Please design the link between shoulder and elbow of a 3 kg robot arm, 300 a year. Datum: shoulder joint in the middle plane; y left, z to the elbow joint at 260, in mm.

- Shoulder cheeks: inner faces y ±53.5, radius 63 round the joint. The link swings from 140° forward of upright to 80° behind.
- Shoulder gear: output face y −26, pilot 68, eight M6 on 46; its 86 housing ends at y −29. Left: bearing 50×65×7, seal 5 wide outside it.
- Elbow gear: seat y −58, body 72, flange 90, eight M4 on 80. Left journal: seat y 58, pilot 54, flange 76, four M4 on 66.
- Elbow: 91 wide, back radius 72; swings from 150° forward of the link's line to 110° behind.
- Motor: 40 square, 107 long, inward from y −65 at (−27,134); four M4 at ±27, ±12.
- Covers: y ±70, M3 at (−52,99) (1,99) (−62,160) (17,162) (−53,210) (24,205).
- Harness: through both left journals; its saddle on y 58, two M3 at (−50,113) (−6,113); three M4 earth screws on y 58.

Peak torque: 157 N m below, 82 above. Water jets.

A closed box resists twist at low mass, so the link is a hollow A356 sand casting with walls of about 5 mm, round two cores: one for the box, and one for the gap between the prongs, which a mould parted on the middle plane can't draw.

Its lower end is 103 wide, 2 mm clear of each cheek. The wall on the shoulder gear is 8 mm thick under the screws. Eight M6 at about 12 kN hold 8 × 12 × 0.15 × 23 = 331 N m by friction, twice the peak. Round that boss the wall is cored thinner, so less metal freezes late.

Above, the link splits into prongs with inner faces at ±47, 1.5 mm beside the elbow. Between them a trough of radius 74 clears the elbow's back by 2 mm. Scoops at 155° in front and 112° behind lie just past the two end positions.

The motor lies across the box, and belt and harness run behind the covers. Fitted bolts in 6 mm holes, at two places, locate the casting either way up, and both elbow seats are bored in one set-up.

CAD program (FreeCAD, mm):

```python
"""Upper arm."""

import math
import FreeCAD as App
import Part
from FreeCAD import Vector

UPPER_ARM = 260  # J2 to J3
WALL = 5
STOCK = 2  # left on cast faces that are machined
DRAFT = 1.2  # degrees
LEAN = math.tan(math.radians(DRAFT))
JOURNAL = 0.01
ZERO_HOLE = 3  # H7, one on each side of every joint: a two-pin gauge enters both only at the joint's zero
EARTH_BOSS = 14
PITCH = {2: 0.4, 2.5: 0.45, 3: 0.5, 4: 0.7, 5: 0.8, 6: 1, 16: 1.5, 20: 0.75}
CLEAR = {2: 2.4, 2.5: 2.9, 3: 3.4, 4: 4.5, 5: 5.5, 6: 6.6}  # ISO 273 medium
REAM_RUN = 0.5
MOTOR_150_FRAME = 40
GEAR_2 = {"body": 86, "reach": 36, "out_d": 68, "out_pcd": 46, "out_bolts": 8, "out_bolt": 6}
GEAR_3 = {"od": 90, "pcd": 80, "bolts": 8, "bolt": 4, "body": 72}
OUT_PROUD = 3
OUT_CLEAR = 0.5  # between a gear's housing and the link on its output
BELT_3 = {"pitch": 3, "teeth": 110, "motor": 24, "gear": 24}  # HTD; teeth of the belt and of its two pulleys
# the hollow journal in each far cheek or prong
STUB_2 = {"bearing_od": 65, "bearing_w": 7}
STUB_3 = {"pilot": 54, "flange_d": 76, "pcd": 66, "screw": 4}
SEAL_W = 5  # every seal that faces the outside has a dust lip, and runs on hardened stainless steel or hard anodising
CHEEK_FLOOR = 62
SADDLE_PITCH = 44
ARM_HALF, PRONG_IN, ARM_FLOOR, ARM_JOINT = 51.5, 47, 58, 70
ARM_SIDE = [(0, 0, 62), (151, 116, -125), (101, 186, -70), (0, UPPER_ARM, 53.5), (324.5, 110, 400)]
ARM_PANEL = [(-25, 126, 45), (100, 186, -72), (0, UPPER_ARM, 51), (131, 152, 200)]
FOLD_FORWARD, FOLD_BACK, FOLD_BLEND = 155, 112, 133  # the scoops, and the blend into the front one, lie this far from the arm's line
ARM_WEB = 18  # inner face of the wall on the J2 gear
ARM_WEB_RIM, ARM_WEB_BOSS = 22, (84, 66)  # its inner face where it is cored out, round a boss under the gear's screws (foot, top)
MOTOR_3_X = -27
MOTOR_3_FACE = 65
PLATE_150_SLOTS = (12, 27)
ARM_SCREWS = [(-52, 99), (1, 99), (-62, 160), (17, 162), (-53, 210), (24, 205)]
SADDLE_3, ARM_EARTHS = (-28, 113), [(-50, 142), (-42, 182), (4, 182)]
ARM_TOOLING = [(-25, 97), (-15, 163)]  # 6 H7, behind the covers: fitted bolts locate the casting on its fixture, either way up


def belt_span(belt):
    """Distance between the pulleys' axes."""
    length = belt["pitch"] * belt["teeth"]
    r1, r2 = [n * belt["pitch"] / math.tau for n in (belt["motor"], belt["gear"])]
    span = length / 2
    for _ in range(20):
        a = math.asin((r1 - r2) / span)
        span = (length - r1 * (math.pi + 2 * a) - r2 * (math.pi - 2 * a)) / (2 * math.cos(a))
    return span


def circle(pcd, count, start=0, at=(0, 0)):
    return [(at[0] + pcd / 2 * math.cos(t), at[1] + pcd / 2 * math.sin(t)) for t in (math.radians(start + 360 * k / count) for k in range(count))]


def corners(u, v, at=(0, 0)):
    return [(at[0] + a * u, at[1] + b * v) for a, b in ((-1, -1), (1, -1), (1, 1), (-1, 1))]


MOTOR_3_AT = (MOTOR_3_X, UPPER_ARM - math.sqrt(belt_span(BELT_3) ** 2 - MOTOR_3_X ** 2))


def outline(circles, inset=0, y=0):
    """A side outline at y: arcs on the circles, anticlockwise, joined by their tangents."""
    ring = [(Vector(x, y, z), r - inset) for x, z, r in circles]
    turns = [math.atan2((b - a).z, (b - a).x) - math.acos((p - q) / (b - a).Length) for (a, p), (b, q) in zip(ring, ring[1:] + ring[:1])]

    def on(k, turn):
        return ring[k][0] + Vector(math.cos(turn), 0, math.sin(turn)) * ring[k][1]

    edges = []
    for k, (_, r) in enumerate(ring):
        start, end = turns[k - 1], turns[k]
        sweep = (end - start) % math.tau if r > 0 else -((start - end) % math.tau)
        edges.append(Part.Arc(on(k, start), on(k, start + sweep / 2), on(k, end)).toShape())
        edges.append(Part.LineSegment(on(k, end), on((k + 1) % len(ring), end)).toShape())
    return Part.Wire(edges)


def slab(circles, half, inset=0):
    """The outline drawn out to both sides of the middle plane, with draft."""
    return Part.makeLoft([outline(circles, inset + abs(y) * LEAN, y) for y in (-half, 0, half)], True, True)


def rod(start, end, d, end_d=None):
    """A round bar or cone from one point to another."""
    way = end - start
    if end_d is None:
        return Part.makeCylinder(d / 2, way.Length, start, way)
    return Part.makeCone(d / 2, end_d / 2, way.Length, start, way)


def across(at, y0, y1, d, end_d=None):
    """A round bar along y through the point (x, z)."""
    return rod(Vector(at[0], y0, at[1]), Vector(at[0], y1, at[1]), d, end_d)


def arch(half, side, crown):
    """Across a scoop: straight flanks at +-half down to side, an arc down to crown."""
    arc = Part.Arc(Vector(0, -half, -side), Vector(0, 0, -crown), Vector(0, half, -side)).toShape()
    flanks = Part.makePolygon([Vector(0, half, -side), Vector(0, half, 70), Vector(0, -half, 70), Vector(0, -half, -side)])
    return Part.Face(Part.Wire([arc, *flanks.Edges]))


def arm_gap(grow=0):
    """The room that the elbow sweeps between the prongs: a trough under J3 and a scoop on each side."""
    half, at = PRONG_IN + grow, Vector(0, 0, UPPER_ARM)
    arc = Part.Arc(at + Vector(55 + grow, -half, 0), at + Vector(74 + grow, 0, 0), at + Vector(55 + grow, half, 0)).toShape()
    sides = Part.makePolygon([at + Vector(55 + grow, half, 0), at + Vector(0, half, 0), at + Vector(0, -half, 0), at + Vector(55 + grow, -half, 0)])
    gap = Part.Face(Part.Wire([arc, *sides.Edges])).revolve(at, Vector(0, 1, 0), 360)
    for turn, side, crown, length in ((FOLD_FORWARD - 90, 6, 36, 200), (FOLD_BLEND - 90, 36, 64, 120), (90 - FOLD_BACK, 52, 73, -110)):
        scoop = arch(half, side + grow, crown + grow).extrude(Vector(length, 0, 0))
        scoop = scoop.rotated(Vector(0, 0, 0), Vector(0, 1, 0), turn).translated(at)
        gap = gap.fuse(scoop).removeSplitter()
    return gap


def mirrored(shapes):
    return [*shapes, *(s.mirror(Vector(0, 0, 0), Vector(0, 1, 0)) for s in shapes)]


def arm_skin():
    flare = [(ARM_PANEL[0][0], ARM_PANEL[0][1] - 7, ARM_PANEL[0][2]), *ARM_PANEL[1:]]
    panel = Part.makeLoft([outline(flare, -0.5, ARM_HALF - 1), outline(ARM_PANEL, 0, ARM_HALF + 6), outline(ARM_PANEL, 0.4, ARM_JOINT + STOCK)], True, True)
    return slab(ARM_SIDE, ARM_HALF).fuse(mirrored([panel])).removeSplitter()


def spot(side, at, level):
    u, v = at
    return {"X": Vector(level, u, v), "Y": Vector(u, level, v), "Z": Vector(u, v, level)}[side[1]]


def sign(side):
    return 1 if side[0] == "+" else -1


def bore(side, spots, d, top, floor):
    return [rod(spot(side, at, top + sign(side) * 0.2), spot(side, at, floor), d) for at in spots]


def seat(side, at, d, top, floor):
    """A fine-bored seat with a lead-in."""
    return [*bore(side, [at], d, top, floor), rod(spot(side, at, top - sign(side) * 0.5), spot(side, at, top), d, d + 1)]


def drilled(side, spots, d, top, floor):
    return bore(side, spots, d, top, floor - sign(side) * 0.2)


def drill_shape(side, at, d, top, floor):
    """A blind hole that ends in the drill's point."""
    tip = spot(side, at, floor - sign(side) * 0.3 * d)
    return [rod(spot(side, at, top), spot(side, at, floor), d), rod(spot(side, at, floor), tip, d, 0)]


def reamed(side, spots, d, top, floor, through=False):
    if through:
        return drilled(side, spots, d, top, floor)
    shapes = bore(side, spots, d, top, floor)
    for at in spots:
        shapes += drill_shape(side, at, d - 0.2, floor, floor - sign(side) * REAM_RUN)
    return shapes


def tap_drill(m):
    return round(m - PITCH[m], 2)


def tapped(side, spots, m, top, depth, through=False):
    floor = top - sign(side) * depth
    if through:
        return drilled(side, spots, m, top, floor)
    shapes = bore(side, spots, m, top, floor)
    for at in spots:
        shapes += drill_shape(side, at, tap_drill(m), floor, floor - sign(side) * 2 * PITCH[m])
    return shapes


def window(at, left, right, down, up, y0, y1, radius=4):
    box = Part.makeBox(left + right, y1 - y0, down + up, Vector(at[0] - left, y0, at[1] - down))
    return box.makeFillet(radius, [e for e in box.Edges if abs(e.Vertexes[0].Y - e.Vertexes[1].Y) > 1])


def gear_mount(gear, at, floor, inner):
    """In a near cheek or prong: the seat of a gear's flange."""
    return [*bore("-Y", [at], gear["od"] + 1.5, -floor - 12, -floor),  # flange seat
            *seat("-Y", at, gear["body"], -floor, -inner + 1),  # gear bore
            *tapped("-Y", circle(gear["pcd"], gear["bolts"], 180 / gear["bolts"], at), gear["bolt"], -floor, floor - inner + 1, True)]


def stub_mount(stub, at, floor, inner):
    """In a far cheek or prong: the seat of a stub's flange."""
    return [*bore("+Y", [at], stub["flange_d"] + 2, floor + STOCK + 1, floor),  # stub seat
            *seat("+Y", at, stub["pilot"], floor, inner - 1),  # stub bore
            *tapped("+Y", circle(stub["pcd"], 4, 45, at), stub["screw"], floor, floor - inner + 1, True)]


def gear_output(gear, floor, web, half, room):
    """In a swinging link: the face that is screwed to a gear's output."""
    face, mouth = -floor + gear["reach"], -floor + gear["reach"] - OUT_PROUD + OUT_CLEAR
    return [*bore("-Y", [(0, 0)], room, -half - 1, mouth),  # room for the gear
            *seat("-Y", (0, 0), gear["out_d"], mouth, face),  # output pilot
            *drilled("-Y", circle(gear["out_pcd"], gear["out_bolts"], 180 / gear["out_bolts"]), CLEAR[gear["out_bolt"]], face, -web + STOCK)]


def bearing_floor(stub, half):
    return half - 0.5 - SEAL_W - stub["bearing_w"]


def stub_bearing(stub, half):
    """In a swinging link: the seat of the bearing and seal that run on the stub."""
    od, floor = stub["bearing_od"], bearing_floor(stub, half)
    return [*bore("+Y", [(0, 0)], od + 5, half + 1.5, half - 0.5),  # face round the seal
            *seat("+Y", (0, 0), od - JOURNAL, half - 0.5, floor),  # bearing seat
            *bore("+Y", [(0, 0)], od - 4.5, floor, floor - 5)]  # way for screws and harness


def saddle_screws(at):
    return [(at[0] + side * SADDLE_PITCH / 2, at[1]) for side in (-1, 1)]


def saddle_mount(at, floor, d):
    return [*bore("+Y", saddle_screws(at), d, floor + 12, floor), *tapped("+Y", saddle_screws(at), 3, floor, 5.5)]


def earth_mount(spots, floor, boss=EARTH_BOSS):
    return [*bore("+Y", spots, boss + 2, floor + STOCK, floor), *tapped("+Y", spots, 4, floor, 7.8)]


def zero_hole(side, at, top):
    return reamed(side, [at], ZERO_HOLE, top, top - sign(side) * 5)


ZERO_HOLES = [*zero_hole("+X", (46, 0), 61.5), *zero_hole("+Z", (0, 55), UPPER_ARM + 52)]
PLATE_3_SCREWS = corners(*PLATE_150_SLOTS[::-1], MOTOR_3_AT)
ELBOW_AT = (0, UPPER_ARM)


def arm_core():
    face, half = -CHEEK_FLOOR + GEAR_2["reach"], MOTOR_150_FRAME / 2 + 1.5
    # behind each cover
    tray = Part.Face(outline(ARM_PANEL, WALL + 0.4, ARM_HALF + 2)).extrude(Vector(0, ARM_JOINT + 8 - (ARM_HALF + 2), 0))
    tray = tray.cut([*(across(at, ARM_HALF, ARM_JOINT + 10, 11) for at in ARM_SCREWS),
                     across(ELBOW_AT, ARM_HALF, ARM_FLOOR + STOCK, GEAR_3["od"] + 4)])
    core = slab(ARM_SIDE, ARM_HALF - WALL, WALL).cut(arm_gap(WALL))
    core = core.cut([
        across((0, 0), -ARM_HALF, -ARM_WEB_RIM, 120),  # cup round the J2 gear
        across((0, 0), -ARM_WEB_RIM, -ARM_WEB + 1.5, *ARM_WEB_BOSS),
        across((0, 0), bearing_floor(STUB_2, ARM_HALF) - 4, ARM_HALF, STUB_2["bearing_od"] + 12)])
    core = core.fuse(mirrored([tray]))
    core = core.cut([
        *(across(at, -MOTOR_3_FACE - STOCK, -ARM_HALF, 11) for at in PLATE_3_SCREWS),
        *(across(at, ARM_HALF, ARM_FLOOR + STOCK, 14) for at in (*saddle_screws(SADDLE_3), *ARM_EARTHS)),
        across((56, 0), 41, ARM_HALF, 10)])  # behind J2's zero hole
    core = core.fuse([
        window(MOTOR_3_AT, half, half, half, half, -ARM_JOINT, -ARM_HALF + 8),
        window(MOTOR_3_AT, 0, half + 16, 16, 16, ARM_HALF - 8, ARM_FLOOR),  # way to the motor's plugs
        window(MOTOR_3_AT, 15, 13, 45, 16, ARM_HALF - 8, ARM_FLOOR, 6),  # harness way
        across((0, 0), -ARM_HALF - 1, face - OUT_PROUD - 1, 110),
        across((0, 0), 30, ARM_HALF + 3, STUB_2["bearing_od"] - 8),
        across(ELBOW_AT, -ARM_JOINT, -PRONG_IN + 1, GEAR_3["body"] - 2 * STOCK),
        across(ELBOW_AT, PRONG_IN - 1, ARM_JOINT, STUB_3["pilot"] - 2 * STOCK)])
    return core.removeSplitter()


def arm_casting():
    return arm_skin().cut(arm_gap()).removeSplitter().cut(arm_core()).removeSplitter()


ARM_TOOLING_CUTS = [*reamed("-Y", ARM_TOOLING, 6, -ARM_HALF - 2.5, WALL + 1 - ARM_HALF, True),
                    *reamed("+Y", ARM_TOOLING[1:], 6, ARM_HALF + 2.5, ARM_HALF - WALL - 1, True)]
COVER_JOINT = Part.makeBox(57 + 76, STOCK + 0.2, 317 - 75, Vector(-76, ARM_JOINT, 75))
ARM_CUTS = [
    *mirrored([COVER_JOINT, *tapped("+Y", ARM_SCREWS, 3, ARM_JOINT, 7)]),
    *gear_output(GEAR_2, CHEEK_FLOOR, ARM_WEB, 30, GEAR_2["body"] + 6),
    *gear_mount(GEAR_3, ELBOW_AT, ARM_FLOOR, PRONG_IN),
    *bore("-Y", PLATE_3_SCREWS, 13, -MOTOR_3_FACE - STOCK - 1, -MOTOR_3_FACE),  # motor plate posts
    *tapped("-Y", PLATE_3_SCREWS, 4, -MOTOR_3_FACE, 8),  # motor plate screws
    *stub_bearing(STUB_2, ARM_HALF),
    *bore("+Y", [(0, 0)], GEAR_2["out_pcd"] + 12, -ARM_WEB + STOCK, -ARM_WEB),  # screw seat
    *stub_mount(STUB_3, ELBOW_AT, ARM_FLOOR, PRONG_IN),
    *saddle_mount(SADDLE_3, ARM_FLOOR, 16),
    *earth_mount(ARM_EARTHS, ARM_FLOOR)]

result = arm_casting().cut(ARM_TOOLING_CUTS + ARM_CUTS + ZERO_HOLES)
Part.show(result)
```
